A CR2032 cell powers a pendant transmitter. Its small pole lies on a pad of the board; this part connects the can, which faces away. Origin at the cell's centre on the board's surface; Z away from the board; mm.

- Cell: 20 across, 3.2 high. Users slide it in by hand from +Y and need to see which way up it goes.
- Press on the can with 1 to 4 N, for 15 mA at most.
- Once the case is shut, the cell can wander 0.5 along X and 0.4 along Y. It must not touch this part with its edge, or a reversed cell would be shorted.
- Board: 1 thick, plated holes of 1.3 at (±11.05, 0).
- The closed case leaves 4.6 of height. Posts of 6.4 stand at (0, ±14.8), and four ribs, 1 thick, lie at 55° to X from radius 10.3 outward.
- Quantity: 50,000 a year.

One strip can be holder, spring and label. I bend a bridge from 0.3 mm phosphor bronze, which springs and solders well, in a progressive die and plate it with nickel. It is 15 mm wide, its underside is 3.7 mm over the board and its top 4 mm. A 1 mm pin on each leg goes through the board.

Two fingers, 2.4 mm wide and 9.6 mm long, are cut from the bridge. They slope down 3° from the entry side, so the cell slides under them, and their tips turn up so it doesn't catch on the way out. They are drawn as they sit on the can; formed 5.5° lower, they should press with about 1.8 N together, to be measured.

A tab stops the cell at 10.7 mm from the centre, and the legs stand at 10.9 mm. A cell that wanders reaches 10.4 mm toward the tab and 10.5 mm toward a leg, and touches neither. A cross cut through the bridge marks plus.

The model, in FreeCAD:

```python
"""Plus contact. A bridge over the CR2032's can. The cell slides in from +Y, along two spring fingers, up to a stop tab."""

import math

import FreeCAD as App
import Part
from FreeCAD import Vector

WIDTH = 32
PIN_L = 1.8
PIN_W = 1
BRIDGE_T, BRIDGE_R, BRIDGE_W, BRIDGE_H = 0.3, 0.6, 15, 3.7
BRIDGE_SPAN, STOP_Y = 21.8, 10.7  # legs and stop tab lie beyond the cell's play in the shut case, so that a reversed cell isn't shorted
STOP_W, STOP_H, STOP_R = 6, 2.7, 0.9
FINGER_X, FINGER_ROOT, FINGER_W, FINGER_L, FINGER_TIP, FINGER_SLOT = 4.8, 4.5, 2.4, 9.6, 1, 0.6
FINGER_DIP = 3
FINGER_RISE = 15
PLUS_L, PLUS_W = 3.6, 0.8  # a cross cut through the bridge shows the pole


def polar(point, length, angle):
    """The point at a length and an angle from another."""
    a = math.radians(angle)
    return point[0] + length * math.cos(a), point[1] + length * math.sin(a)


def rounded_box(width, height, radius):
    """A box from the pins' ends up to a height, with its two top edges along Y rounded."""
    box = Part.makeBox(width, BRIDGE_W, PIN_L + height, Vector(-width / 2, -BRIDGE_W / 2, -PIN_L))
    edges = [
        e for e in box.Edges
        if e.CenterOfMass.z > height - 0.01 and abs(e.CenterOfMass.x) > 0.01
    ]
    return box.makeFillet(radius, edges)


def line(start, end):
    """A straight edge between two (y, z) points."""
    return Part.makeLine(Vector(0, *start), Vector(0, *end))


def bend(start, end, turn):
    """An arc between two (y, z) points that turns left by an angle, or right if it is negative."""
    bulge = math.tan(math.radians(turn) / 4)
    dy, dz = end[0] - start[0], end[1] - start[1]
    middle = (start[0] + end[0] + bulge * dz) / 2, (start[1] + end[1] - bulge * dy) / 2
    return Part.Arc(Vector(0, *start), Vector(0, *middle), Vector(0, *end)).toShape()


def strip(edges, width):
    """A profile in the YZ plane, extruded to a width centred on it."""
    face = Part.Face(Part.Wire(edges))
    face.translate(Vector(-width / 2, 0, 0))
    return face.extrude(Vector(width, 0, 0))


knee = (FINGER_ROOT, BRIDGE_H)
crest = polar(knee, -FINGER_L, FINGER_DIP)
tip = polar(crest, -FINGER_TIP, -FINGER_RISE)

inside = rounded_box(BRIDGE_SPAN, BRIDGE_H, BRIDGE_R)
bridge = rounded_box(BRIDGE_SPAN + 2 * BRIDGE_T, BRIDGE_H + BRIDGE_T, BRIDGE_R + BRIDGE_T).cut(inside)
for y in (PIN_W / 2 - BRIDGE_W, PIN_W / 2):
    bridge = bridge.cut(Part.makeBox(WIDTH, BRIDGE_W - PIN_W, PIN_L, Vector(-WIDTH / 2, y, -PIN_L)))

# stop tab
points = [
    (-STOP_Y, BRIDGE_H - STOP_H),
    (-STOP_Y, BRIDGE_H - STOP_R),
    (-STOP_Y + STOP_R, BRIDGE_H),
    (0, BRIDGE_H),
    (0, BRIDGE_H + BRIDGE_T),
    (-STOP_Y + STOP_R, BRIDGE_H + BRIDGE_T),
    (-STOP_Y - BRIDGE_T, BRIDGE_H - STOP_R),
    (-STOP_Y - BRIDGE_T, BRIDGE_H - STOP_H),
]
stop = strip(
    [
        line(points[0], points[1]),
        bend(points[1], points[2], -90),
        line(points[2], points[3]),
        line(points[3], points[4]),
        line(points[4], points[5]),
        bend(points[5], points[6], 90),
        line(points[6], points[7]),
        line(points[7], points[0]),
    ],
    STOP_W,
)
bridge = bridge.fuse(stop)

slot_w = FINGER_W + 2 * FINGER_SLOT
slot_l = FINGER_L + FINGER_TIP + 2 * FINGER_SLOT
for x in (-FINGER_X, FINGER_X):
    corner = Vector(x - slot_w / 2, FINGER_ROOT + FINGER_SLOT - slot_l, BRIDGE_H)
    bridge = bridge.cut(Part.makeBox(slot_w, slot_l, BRIDGE_T, corner))
for length, width in ((PLUS_L, PLUS_W), (PLUS_W, PLUS_L)):
    bridge = bridge.cut(Part.makeBox(length, width, BRIDGE_T, Vector(-length / 2, -width / 2, BRIDGE_H)))

# both sides of the finger's strip, from the tip to the root, with the ends of the bends
crest_bend = (BRIDGE_R + BRIDGE_T) * math.tan(math.radians(FINGER_RISE + FINGER_DIP) / 2)
knee_bend = BRIDGE_R * math.tan(math.radians(FINGER_DIP) / 2)
lower = [
    tip,
    polar(crest, -crest_bend, -FINGER_RISE),
    polar(crest, crest_bend, FINGER_DIP),
    polar(knee, -knee_bend, FINGER_DIP),
    polar(knee, knee_bend, 0),
    polar(knee, FINGER_SLOT, 0),
]
slopes = [-FINGER_RISE, -FINGER_RISE, FINGER_DIP, FINGER_DIP, 0, 0]
upper = [polar(point, BRIDGE_T, slope + 90) for point, slope in zip(lower, slopes)]
finger = strip(
    [
        line(lower[0], lower[1]),
        bend(lower[1], lower[2], FINGER_RISE + FINGER_DIP),
        line(lower[2], lower[3]),
        bend(lower[3], lower[4], -FINGER_DIP),
        line(lower[4], lower[5]),
        line(lower[5], upper[5]),
        line(upper[5], upper[4]),
        bend(upper[4], upper[3], FINGER_DIP),
        line(upper[3], upper[2]),
        bend(upper[2], upper[1], -FINGER_RISE - FINGER_DIP),
        line(upper[1], upper[0]),
        line(upper[0], lower[0]),
    ],
    FINGER_W,
)

for x in (-FINGER_X, FINGER_X):
    bridge = bridge.fuse(finger.translated(Vector(x, 0, 0)))

result = bridge.removeSplitter()
Part.show(result)
```
